Front half of a scale's display case, which carries the electronics. Datum: centre of the seam; y up, z back, in mm.
- Rear shell: 250 x 136, corner radius 11, with a lip 244.6 x 130.6 that reaches to z -2.5. Screws of 3.5 mm at (±114, ±59) enter from behind at z -3.5.
- Circuit board: its front at z -17, 2.9 mm screws at x 12 and 104, y ±48. Displays stand 6.8 in front of it at x 58, y 34, 0 and -34, with 5, 5 and 6 digits at 10.5 pitch, 14 high.
- Mains supply: screws at x -102 and -74, y -46 and 2. Fuse: x -99 and -77, y 30. Both at z -17.
- Stuck on the face: a clear pane 86 x 104 at x 58; a keypad 92 x 108 at x -58, its tail entering at x -18.
- Mains must be walled off at x -59.3; two 1.4 mm leads cross.
- Splashes; 20,000 a year.

Board, supply and fuse are screwed to this half, so that they can be wired while the case lies open. It is one moulding in flame-retardant ABS, 27 mm deep with 2.5 mm walls. That leaves 0.7 mm between the displays and the inside of the face.

Ten bosses, 7.5 mm tall, carry board, supply and fuse; four taller ones take the case screws. All have cored pilot holes for tapping screws, so nothing needs a nut.

Each display gets its own window, 20 mm high and 3 mm wider than its digits' pitch adds up to. The bars between the windows stiffen the face. Pane and keypad lie in recesses 0.5 mm deep, which place them; the pane also covers the windows against splashes. A slot passes the keypad's tail.

The partition is 1.8 mm thick at its root and ends 0.4 mm short of the rear shell's lip. Two keyholes in its edge grip the leads.

The model, in CadQuery:

```python
"""Front shell."""

import cadquery as cq

CASE_W = 250
CASE_H = 136
CASE_R = 11
WALL = 2.5
FRONT_H = 27
CASE_SCREW_X = 114
CASE_SCREW_Y = 59
CASE_BOSS_Z = -3.5
PARTITION_X, LIP_Z, PARTITION_GAP = -59.3, -2.5, 0.4  # a wall in both shells shuts the mains side off from the battery's bay
LEAD_D = 1.4
KEEPER_DEPTH = 3
FRONT_KEEPERS = [(-47, LEAD_D), (-43, LEAD_D)]
BOARD_AT = (58, 0, -17)
BOARD_HOLES = (92, 96)
LCDS = ((34, 5), (0, 5), (-34, 6))  # height on the board, digits
DIGIT_STEP = 10.5
LCD_H = 26
PANE_W = 86
PANE_H = 104
RECESS = 0.5
KEYPAD_X = -58
KEYPAD_W = 92
KEYPAD_H = 108
TAIL_X = -18
SUPPLY_AT, FUSE_AT, FUSE_HOLES = (-88, -22, -17), (-88, 30, -17), 22
PILOT = 2.3
CASE_PILOT = 2.9
PSU_PX = 48
PSU_PY = 28


def grid(at, spacing):
    return [(at[0] + i * spacing[0] / 2, at[1] + j * spacing[1] / 2) for i in (-1, 1) for j in (-1, 1)]


def posts(points, z, d, h, draft):
    """Round bosses or core pins of diameter d at level z, which taper over the height h (downward if negative)."""
    return cq.Workplane("XY", origin=(0, 0, z)).pushPoints(points).circle(d / 2).extrude(h, taper=draft)


def holes(points, z, d, depth):
    """Plain holes from level z downward (upward if the depth is negative)."""
    return posts(points, z, d, -depth, 0)


def slab(w, l, r, z, h, draft=0, edge=0, at=(0, 0)):
    """A rounded rectangle at level z, drawn over the height h, with its far edge rounded."""
    outline = cq.Sketch().rect(w, l)
    if r:
        outline = outline.vertices().fillet(r).reset()
    body = cq.Workplane("XY", origin=(at[0], at[1], z)).placeSketch(outline).extrude(h, taper=draft)
    if edge:
        body = body.faces(">Z" if h > 0 else "<Z").edges().fillet(edge)
    return body


CASE_SCREWS = grid((0, 0), (2 * CASE_SCREW_X, 2 * CASE_SCREW_Y))


def keepers(leads, edge, side):
    """Keyholes in a partition's edge, above it (1) or below (-1): a flared mouth, a throat 0.3 under the lead's size, and a round seat."""
    seat = edge + side * KEEPER_DEPTH
    plane = cq.Workplane("YZ", origin=(PARTITION_X, 0, 0))
    keyholes = plane.pushPoints([(y, seat) for y, d in leads]).circle(leads[0][1] / 2 + 0.05).extrude(2, both=True)
    for y, d in leads:
        mouth, root = d / 2 + 0.4, d / 2 - 0.25
        throat = (
            cq.Workplane("YZ", origin=(PARTITION_X, 0, 0))
            .polyline([(y - mouth, edge), (y + mouth, edge), (y + root, seat), (y - root, seat)])
            .close()
            .extrude(2, both=True)
        )
        keyholes = keyholes.union(throat)
    return keyholes


BOARD_SCREWS, SUPPLY_SCREWS = grid(BOARD_AT, BOARD_HOLES), grid(SUPPLY_AT, (PSU_PY, PSU_PX))
INNER_SCREWS = BOARD_SCREWS + SUPPLY_SCREWS + [(FUSE_AT[0] + side * FUSE_HOLES / 2, FUSE_AT[1]) for side in (-1, 1)]


def front_form(inset):
    return slab(CASE_W - 2 * inset, CASE_H - 2 * inset, CASE_R - inset, 0, inset - FRONT_H, 3, 4 - inset)


floor, top = WALL - FRONT_H, LIP_Z - PARTITION_GAP
partition = slab(1.8, CASE_H, 0, floor, top - floor, 0.5, at=(PARTITION_X, 0)).cut(keepers(FRONT_KEEPERS, top, -1))

shell = (
    front_form(0)
    .cut(front_form(WALL).cut(partition))
    .union(posts(CASE_SCREWS, floor, 7.6, CASE_BOSS_Z - floor, 0.6))
    .union(posts(INNER_SCREWS, floor, 6.2, BOARD_AT[2] - floor, 1))
    .cut(posts(CASE_SCREWS, CASE_BOSS_Z, CASE_PILOT, floor - CASE_BOSS_Z, 0.6))
    .cut(holes(INNER_SCREWS, BOARD_AT[2], PILOT, BOARD_AT[2] - floor))
)
for x, w, h in ((BOARD_AT[0], PANE_W, PANE_H), (KEYPAD_X, KEYPAD_W, KEYPAD_H)):
    shell = shell.cut(slab(w + 0.6, h + 0.6, 4.3, -FRONT_H, RECESS, at=(x, 0)))
for y, digits in LCDS:
    shell = shell.cut(slab(digits * DIGIT_STEP + 3, LCD_H - 6, 1.5, -FRONT_H, WALL, 3, at=(BOARD_AT[0], y)))
shell = shell.cut(slab(3, 26, 1, -FRONT_H, WALL, 3, at=(TAIL_X, 0)))  # for the keypad's tail

result = shell
```
